- Carries the small forward-looking camera by which a drone is steered.
- Datum: an M3 thread behind the outer face of an upright plate that runs fore and aft.
- The camera is 24 mm wide, 22 mm long and 26 mm high, 14 g, with a flat base. Its middle must stand 36 mm out from the plate, with its base 8 mm below the thread.
- A 6 g video switcher is stuck to the camera's outer side.
- The pilot must be able to tilt the view up or down and fix it.
- The rotors shake the frame at 65 to 110 Hz; the picture must not blur.
- Outdoors, 25 a year.

Shake, not weight, sets the thickness. Taken as a 22 mm wide shelf with 20 g at its 46 mm end, a 2 mm sheet has a stiffness of 32 N/mm and rings near 200 Hz, well above the rotors. A 1 mm sheet would ring near 70 Hz, inside their range.

The shape is a plain angle with one bend, laser-cut from 5052-H32 and painted. The short leg lies on the plate and has a single 3.4 mm hole. With only one screw, the angle turns about it to tilt the view, and tightening fixes it. Its top corners are rounded by 4 mm.

The shelf lies 8 mm below the hole and ends at the camera's outer side. It is as wide as the camera is long, so the whole depth of the base rests on it and can be stuck down with foam tape.

CAD program (OpenSCAD, mm):

```openscad
// Pilot camera bracket. The origin is on the hole's axis, in the leg's face away from the plate; the plate's outer face is at y = 2, and the camera looks along -x.
// SIDE_IN, SIDE_OUT and SPOTTER_X are measured across the drone from its middle.

$fn = 96;

M3_LOOSE = 3.4;
PLY = 2;
SIDE_IN = 135;
SIDE_GAP = 28;
SIDE_OUT = SIDE_IN + SIDE_GAP + 2 * PLY;
ANGLE_THICK = 2;
ANGLE_BEND = 2;
ANGLE_HEAD = 44;
SPOTTER_SIZE = [24, 22, 26];
SPOTTER_X = -203;
// the shelf's top lies so far under the hole's axis, and the leg ends so far above it
SPOTTER_DROP = 8;
SPOTTER_EAR = 7;

function arc(centre, r, from, to, steps = 24) =
    [for (i = [0:steps]) let (a = from + (to - from) * i / steps) centre + r * [cos(a), sin(a)]];

module spotter_face() {
    corner = 4;
    difference() {
        translate([0, SPOTTER_EAR - ANGLE_HEAD / 2])
            offset(r = corner)
                square([SPOTTER_SIZE[1] - 2 * corner, ANGLE_HEAD - 2 * corner], center = true);
        circle(d = M3_LOOSE);
    }
}

// An angle of sheet: its foot lies `drop` under the origin and runs `reach` along -y.
// The child is the 2D outline of its face, seen along y.
module bent_angle(drop, reach) {
    t = ANGLE_THICK;
    bend = [-ANGLE_BEND, ANGLE_BEND - drop];
    intersection() {
        rotate([90, 0, 90])
            linear_extrude(2 * ANGLE_HEAD, center = true)
                polygon(concat(
                    [[-reach, -drop], [-reach, -drop - t]],
                    arc(bend, ANGLE_BEND + t, -90, 0),
                    [[t, ANGLE_HEAD], [0, ANGLE_HEAD]],
                    arc(bend, ANGLE_BEND, 0, -90)
                ));
        rotate([90, 0, 0])
            linear_extrude(4 * ANGLE_HEAD, center = true)
                children();
    }
}

bent_angle(drop = SPOTTER_DROP, reach = SPOTTER_SIZE[0] / 2 - SPOTTER_X - SIDE_OUT - ANGLE_THICK)
    spotter_face();
```
